A battery robot charges through two metal strips on its side, which need an insulating carrier. Datum: middle of the pad on the cover; x forward, y up, z outward, mm.

- Strips: plated brass, 0.8 thick and 4 wide, bent like staples. They are set out from the points (±41, -2). The back of each rests at z 27, and its legs stand at 9 behind and 13 ahead of its point.
- The legs run inward through the cover to z -11, where the leads plug on.
- 2.9 mm screws come from inside the cover, 3 thick, at (±41, 5).
- The flat pad is 128 long; a hood's edge passes 14.5 above its middle.
- 21 V and 4 A. Sprung dock contacts press on the strips at each docking.
- Rain and hosing; the strips must not work loose.
- Make 20,000 a year.

The strips must stay put through thousands of dockings, so the holder is moulded round them in PA6-GF30, which is stiff and insulates. Nothing has to be pressed in or glued afterwards.

One base plate, 123 × 24 × 3 mm with round ends, carries both noses and so fixes the 82 mm pitch in the tool. Each nose tapers from 38 × 22 mm at the plate to 28 × 8 mm at the tip, where the strip's back lies. The tip wall is 2.5 mm thick and grips both legs where they pass through. PA6 does not bond to brass, though: on smooth, straight legs only shrinkage would keep a strip from working outward, and that grip eases with heat and damp. So each leg has a 1.2 mm hole at z 25.4, inside the tip wall, which the plastic fills and so locks the strip. The hole fits between the hollow, which ends at z 24.5, and the strip's bend, which begins at 26.2. It is asked of the strip's designer, in the middle of the leg's width and 1.6 mm below the underside of the back; if the bend pulls it slightly oval, it still locks.

Behind the tip the nose is hollow. That avoids a thick block, which would sink and pull away from the metal, and lets the legs run free to the leads.

In each hollow a boss takes a screw from inside the cover, with a pilot hole 8 mm deep. A 4 mm rib ties it to the nose's upper wall. No screw shows from outside.

The model, in FreeCAD:

```python
"""Contact holder. Stands on z = 0, the cover's face, with x forward and y up."""

import math

import FreeCAD as App
import Part
from FreeCAD import Vector

WALL = 3
THIN = 2.5
SIDES = (-1, 1)  # rear, front
TAPPING = {2.9: (2.3, 3.3, 6), 3.9: (3.1, 4.3, 7.6), 4.8: (3.8, 5.3, 9)}
CONTACT_PITCH = 82
CONTACT_OUT = 27


def slope(degrees):
    return math.tan(math.radians(degrees))


def around(at, size, z, r=0):
    """A rectangle centred on at, at the height z, with corner radius r."""
    x0, x1 = at[0] - size[0] / 2, at[0] + size[0] / 2
    y0, y1 = at[1] - size[1] / 2, at[1] + size[1] / 2
    if not r:
        return Part.makePolygon([Vector(x0, y0, z), Vector(x1, y0, z), Vector(x1, y1, z), Vector(x0, y1, z), Vector(x0, y0, z)])
    centres = [(x0 + r, y0 + r), (x1 - r, y0 + r), (x1 - r, y1 - r), (x0 + r, y1 - r)]
    corners = []
    for k, (cx, cy) in enumerate(centres):
        angles = [math.radians(180 + 90 * k + a) for a in (0, 45, 90)]
        corners.append([Vector(cx + r * math.cos(a), cy + r * math.sin(a), z) for a in angles])
    edges = []
    for c, following in zip(corners, corners[1:] + corners[:1]):
        edges.append(Part.Arc(*c).toShape())
        edges.append(Part.LineSegment(c[-1], following[0]).toShape())
    return Part.Wire(edges)


def stack(tiers):
    """A ruled loft through the outlines."""
    return Part.makeLoft(tiers, True, True)


def boss(at, tip, root, screw):
    r, h = TAPPING[screw][2] / 2, root - tip
    return Part.makeCone(r, r + h * slope(0.6), h, Vector(at[0], at[1], tip))


def pilot(at, tip, floor, screw):
    """A screw's pilot hole, with its lead-in and draft."""
    r = TAPPING[screw][0] / 2
    lead_in = Part.makeCone(r + 0.4, r, 0.5, Vector(at[0], at[1], tip))
    hole = Part.makeCone(r, r - (floor - tip) * slope(0.55), floor - tip - 0.5, Vector(at[0], at[1], tip + 0.5))
    return lead_in.fuse(hole)


def rib(a, b, tip, root, t):
    """A rib along y from a to b, t thick at its tip and drafted toward its root."""
    middle, length = (a[0], (a[1] + b[1]) / 2), abs(b[1] - a[1])
    grown = 2 * (root - tip) * slope(0.6)
    return stack([around(middle, (t, length), tip), around(middle, (t + grown, length + grown), root)])


STRIP_Z, STRIP_LEGS, STRIP_T, STRIP_W, STRIP_LEG_L, CONTACT_SCREW_Z = -2, (-9, 13), 0.8, 4, 38, 5
STRIPS = [Vector(s * CONTACT_PITCH / 2, STRIP_Z, CONTACT_OUT) for s in SIDES]
STRIP_HOLE_D, STRIP_HOLE_Z = 1.2, -1.6  # in each leg, from the underside of the strip's back


def rounded_block(x0, x1, z0, z1, width, r):
    """A block centred on y = 0, with its two upper edges along y rounded."""
    block = Part.makeBox(x1 - x0, width, z1 - z0, Vector(x0, -width / 2, z0))
    edges = [e for e in block.Edges if abs(e.CenterOfMass.z - z1) < 0.01 and abs(e.CenterOfMass.y) < 0.01]
    return block.makeFillet(r, edges)


def make_charging_strip():
    """A staple: its back lies on the holder's tip, and its legs are 4 mm tabs for the leads. The holder's plastic fills a hole in each leg."""
    x0, x1, t = STRIP_LEGS[0] - STRIP_T / 2, STRIP_LEGS[1] + STRIP_T / 2, STRIP_T
    strip = rounded_block(x0, x1, -STRIP_LEG_L, t, STRIP_W, 2 * t)
    inside = rounded_block(x0 + t, x1 - t, -STRIP_LEG_L - 1, 0, STRIP_W + 2, t)
    hole = Part.makeCylinder(STRIP_HOLE_D / 2, x1 - x0 + 2, Vector(x0 - 1, 0, STRIP_HOLE_Z), Vector(1, 0, 0))
    return strip.cut(inside).cut(hole)


r, half = 12, (CONTACT_PITCH + 41) / 2 - 12
slot = Part.Wire([
    Part.LineSegment(Vector(-half, -r, 0), Vector(half, -r, 0)).toShape(),
    Part.Arc(Vector(half, -r, 0), Vector(half + r, 0, 0), Vector(half, r, 0)).toShape(),
    Part.LineSegment(Vector(half, r, 0), Vector(-half, r, 0)).toShape(),
    Part.Arc(Vector(-half, r, 0), Vector(-half - r, 0, 0), Vector(-half, -r, 0)).toShape(),
])
holder = Part.Face(slot).extrude(Vector(0, 0, WALL))

for s in SIDES:
    x = s * CONTACT_PITCH / 2
    holder = holder.fuse(stack([
        around((x, 0), (38, 22), WALL - 1, 10),
        around((x, 0), (36, 20), 9, 9),
        around((x + 1, -0.5), (33, 14), 12, 6),
        around((x + 2, STRIP_Z), (30, 10), CONTACT_OUT - 2, 4.8),
        around((x + 2, STRIP_Z), (28, 8), CONTACT_OUT, 3.8),
    ])).removeSplitter()
    room = stack([
        around((x, 0), (33, 17), -1, 7.5),
        around((x, 0), (31, 15), 8, 6.5),
        around((x + 1, -0.5), (28.5, 9.5), 11, 3.6),
        around((x + 2, STRIP_Z), (25.5, 5.8), CONTACT_OUT - THIN, 2.8),
    ])
    room = room.cut(boss((x, CONTACT_SCREW_Z), 0, CONTACT_OUT, 2.9))
    room = room.cut(rib((x, CONTACT_SCREW_Z), (x, 10), 0, 12, 4))
    holder = holder.cut(room).cut(pilot((x, CONTACT_SCREW_Z), 0, 8, 2.9))

for place in STRIPS:
    holder = holder.cut(make_charging_strip().translated(place))

result = holder
Part.show(result)
```
